A 1 mm fabric air duct has to be held airtight against the flat underside of a steel tray that carries a cabinet's exhaust filter, and this part clamps it there from inside the duct. The fabric's opening is 520 × 320 mm; round it, on a rectangle of 540 × 340 mm about the same middle, the tray offers twelve M4 threads, 180 mm apart on the long sides and 113 mm apart on the short ones, and its air ports fill the inner 450 × 310 mm. The pressure inside is up to 350 Pa, the fabric flexes whenever the tray is lowered 80 mm for a filter change, and the space is gassed before service; all 2,000 a year are fitted from below, through an opening of 1078 × 468 mm.

Screws alone would hold the fabric at twelve points and let it gape between them, so a continuous flat ring spreads their force. It is laser cut from 3 mm 304, which withstands the gassing.

- **Width:** 20 mm all round puts the screws on the ring's centreline, with equal pressure on both sides of them.
- **Thickness:** the longest gap between screws is 180 mm. Stiffness goes with the cube of thickness, so a 1.5 mm ring would be eight times as limp there.
- **Inside:** 520 × 320 mm matches the fabric's opening and leaves the air ports free.
- **Outside:** 560 × 360 mm passes easily through the opening below. Corners of 10 mm radius and brushed edges keep the ring from cutting the fabric as it flexes.
- **Holes:** 4.5 mm gives the M4 screws some play to find all twelve threads.

The part in CadQuery (millimetres):

```python
"""Choke ring. Clamps the plenum's fabric from inside, and stays on when the filters are changed."""

import cadquery as cq

T_FRAME = 3
SEAL = 20
M4 = 4.5
CHOKE_RING = 540, 340  # between its rows of screws
CHOKE_SCREWS = [(i * CHOKE_RING[0] / 6, k * CHOKE_RING[1] / 6) for i in (-3, -1, 1, 3) for k in (-3, -1, 1, 3) if 3 in (abs(i), abs(k))]

size = CHOKE_RING
screws = CHOKE_SCREWS

opening = (
    cq.Workplane("XY")
    .rect(size[0] - SEAL, size[1] - SEAL)
    .extrude(T_FRAME)
    .edges("|Z")
    .fillet(3)
)

ring = (
    cq.Workplane("XY")
    .rect(size[0] + SEAL, size[1] + SEAL)
    .extrude(T_FRAME)
    .edges("|Z")
    .fillet(SEAL / 2)
    .cut(opening)
)

holes = cq.Workplane("XY").pushPoints(screws).circle(M4 / 2).extrude(T_FRAME)

result = ring.cut(holes)
```
